Design the front cushion of a passive ankle in a walking-assist leg frame. It lies between a flat base on the foot and a cap that rocks on the ankle pin. With the pin as datum, the base's floor is 11.5 mm below and the cap's flat underside 8 mm above. Both are 38 mm wide and end in a half round 44 mm ahead of the pin. A rubber block fills the room up to 16 mm ahead. A metal stop post, 14 mm wide, rises from the base between 26 and 36 mm ahead and must stay free to meet the cap. Walking tips the cap 9 degrees forward and 6 degrees back, and the post stops it at 15 forward. The cushion should resist softly, push the foot back, never rattle, and not swell out beyond the ankle's outline. Sweat and dust are normal. We use ten a year.

At the nose, 44 mm ahead of the pin, the room shrinks from 19.5 mm to 12.6 mm at 9 degrees and to 8 mm at the stop. Solid rubber keeps its volume and would have to bulge out sideways. A microcellular polyurethane foam closes its cells instead, as in a bump stop.

I make the pad 21 mm thick, so it is squeezed 1.5 mm at rest. With the cap tipped 6 degrees back, the room grows to 21.2 mm at the pad's rear edge and 24.2 mm at the nose, and the cap leaves the pad. Contact adhesive on the base's floor therefore holds it, so that it can't rattle. At the nose it is then compressed 40% in walking and 62% at the stop.

The outline follows the ankle's oval and is cut square across where the rubber block begins. A 15 mm square hole takes the post, 0.5 mm clear at its left and right and touching it in front. It leaves up to 11.5 mm of foam beside it and 8 mm ahead. With straight walls and one thickness, the pad is simply cut from a split slab. Ten a year would not pay for a foam mould.

The model, in build123d:

```python
"""Toe pad. Microcellular polyurethane as in bump stops, 0.3 g/cm3, 0.4 MPa at 40%. Its cells close as the wearer rolls over the foot, so that it doesn't bulge.
Z is zero on the base's floor, 11.5 mm below the ankle pin; X and Y are zero at the pin, and the toes point to -Y."""

from build123d import *

EDGE_R = 3
ANKLE_W, ANKLE_TOE, ANKLE_HEEL = 38, -44, 24
CAP_FLAT = 31
TOE_STOP_Y = -31
TOE_STOP = (14, 10)
BLOCK_FRONT = -16
PAD_T = 21
PAD_HOLE = 15


def ankle_oval(z, share=0):
    """The ankle's outline at height z. A share above 0 would narrow it; the pad uses 0."""
    width = ANKLE_W + share * (CAP_FLAT - ANKLE_W)
    toe, heel = ANKLE_TOE + share * (-CAP_FLAT / 2 - 1 - ANKLE_TOE), ANKLE_HEEL + share * (CAP_FLAT / 2 - ANKLE_HEEL)
    with BuildSketch(Plane.XY.offset(z)) as oval:
        with Locations((0, (toe + heel) / 2)):
            SlotOverall(heel - toe, width, rotation=90)
    return oval.sketch


def pad_blank():
    with BuildSketch() as blank:
        add(ankle_oval(0))
        split(bisect_by=Plane.ZX.offset(BLOCK_FRONT), keep=Keep.BOTTOM)
        with Locations((0, TOE_STOP_Y - TOE_STOP[1] / 2)):
            RectangleRounded(PAD_HOLE, PAD_HOLE, EDGE_R, align=(Align.CENTER, Align.MIN), mode=Mode.SUBTRACT)
    return blank.sketch


with BuildPart() as pad:
    extrude(pad_blank(), PAD_T)

result = pad.part
```
